The piston of an air cylinder is metal and must never rub on the barrel. This ring keeps them apart and is the rod's second support, behind a bush in the end cap.

What it fits:
- a groove 28.92 mm at the root and 2.1 mm wide, in a piston 31.6 mm across; it has to get in over the land beside the groove
- an anodised aluminium bore of 32 mm.

What it must do:
- carry 130 N across the axis when the extended rod is pushed sideways
- touch the bore before the rod jams in its bush, at a tilt of 8 mrad. At full stroke the ring is 17.6 mm from the bush's outer edge, and the rod has 0.03 mm of play there to each side; the cap and the piston's seat can add 0.045 mm
- slide at up to 500 mm/s without oil in the air, from -20 to 80 °C.

A separate seal holds the pressure. Quantity: 20,000 a year.

Acetal slides well on anodised aluminium with little grease, and at this quantity it is injection moulded. The gate is on an end face, so the running face stays clean.

The outside is 31.92 mm, which leaves 0.04 mm to the bore all round. With the play at bush, cap and seat, the rod tilts (0.04 + 0.03 + 0.045) / 17.6 = 6.5 mrad before the ring takes over, less than the 8 mrad that would jam it. The ring stands 0.16 mm out of the piston, so the metal stays off the bore.

It is 1.5 mm thick and 2 mm wide. Under 130 N the pressure is 130 / (31.92 x 2) = 2 MPa, which is low for acetal.

A gap of 1.2 mm lets it spring open over the piston's land. The gap also takes up heat: from 20 to 80 °C the ring grows by about 0.6 mm round its length, so its ends never meet.

The part in build123d (millimetres):

```python
"""Guide ring."""

from build123d import *

BORE = 32
GUIDE_D, GUIDE_T, GUIDE_L, GUIDE_GAP = BORE - 0.08, 1.5, 2, 1.2  # meets the bore before the rod can cock in its bush
GUIDE_ID = GUIDE_D - 2 * GUIDE_T

with BuildPart() as ring:
    with BuildSketch():
        Circle(GUIDE_D / 2)
        Circle(GUIDE_ID / 2, mode=Mode.SUBTRACT)
        Rectangle(GUIDE_D, GUIDE_GAP, align=(Align.MAX, Align.CENTER), mode=Mode.SUBTRACT)
    extrude(amount=GUIDE_L / 2, both=True)

result = ring.part
```
